The electrical bay of an outdoor washing robot has a flat lid. It needs an upright border that sheds rain and spray past the bay's gasket and takes the hinges and a lock bracket.

Datum: x from the centre plane, y backward, z from the glass.

- Lid top: underside at z 161, outline 424 × 866 with R45 corners, front edge at y −18, rear edge at y 848. The border follows this outline and is joined to the underside.
- The bay's rim stands at z 153.5, 15 mm or more inside the outline. The fixed deck lies at z 135 and must not be touched.
- Front: two hinges, M5 screws at x ±83 and ±113, z 154, into a tapped bar behind the border. A gas spring pushes with 150 N.
- Rear: a bracket on M6 at x ±38, z 148, reached from outside only; 75 N sideways at z 310.
- 200 lids a year; hands grip the lower edge.

Folding the border from the lid itself would need drawn corners at R45, and 200 a year doesn't pay for that tool. A separate strip avoids it: one length of 1.5 mm 5052, about 2.5 m, is laser cut with its holes, its four corners are rolled, and the ends are butt welded.

The strip is 24 mm high. It hangs 16.5 mm below the bay's rim, so water has to climb to reach the gasket, and stops 2 mm above the deck.

The seam lies at the middle of the rear, 38 mm from the nearest hole. At the front, plain 5.5 mm holes let the hinge screws reach the bar, which takes the spring's push. At the rear, two pressed-in M6 nuts take the bracket: 75 N at 162 mm above them makes 12 N m, or 160 N on each screw across their 76 mm spacing.

Once welded to the top, the lower edge is broken and both are coated.

The model, in CadQuery:

```python
"""Lid skirt."""

import cadquery as cq

SIDES = (1, -1)  # left, right
CLEAR = {3: 3.4, 4: 4.5, 5: 5.5, 6: 6.6, 8: 9.0, 10: 10.5, 12: 13}  # clearance holes
CLINCH = {4: (5.4, 7.9, 2), 5: (6.4, 8.7, 2), 6: (8.7, 11, 4)}  # clinch nuts: hole, body, height
THIN = 1.5
SHEET = 2
DECK = 135
FRONT = -18
LID_W = 424
LID_Y1 = 848
LID_R = 45
LID_TOP = 163
LID_Z0 = 137
LID_L = LID_Y1 - FRONT
LID_UNDER = LID_TOP - SHEET
HINGE_X = 98
HINGE_SCREWS = 30
HINGE_SCREW_OUT = 19
HINGE_Z = DECK
PARK_Z = 120
PARK_SCREWS = [(k * 38, 28) for k in SIDES]


def hinge_screws():
    return [s * HINGE_X + k * HINGE_SCREWS / 2 for s in SIDES for k in SIDES]


seam = 0.4  # one strip, butt welded at the rear
skirt = (
    cq.Workplane("XY", origin=(0, (FRONT + LID_Y1) / 2, LID_Z0))
    .rect(LID_W, LID_L)
    .extrude(LID_UNDER - LID_Z0)
    .edges("|Z")
    .fillet(LID_R)
    .faces("|Z")
    .shell(-THIN)
)
skirt = skirt.cut(
    cq.Workplane("XY", origin=(0, LID_Y1, LID_Z0))
    .rect(seam, 4 * THIN)
    .extrude(LID_UNDER - LID_Z0)
)
skirt = skirt.cut(
    cq.Workplane("XZ", origin=(0, FRONT, HINGE_Z + HINGE_SCREW_OUT))
    .pushPoints([(x, 0) for x in hinge_screws()])
    .circle(CLEAR[5] / 2)
    .extrude(-THIN)
)
skirt = skirt.cut(
    cq.Workplane("XZ", origin=(0, LID_Y1, PARK_Z))
    .pushPoints(PARK_SCREWS)
    .circle(CLINCH[6][0] / 2)
    .extrude(THIN)
)

result = skirt
```
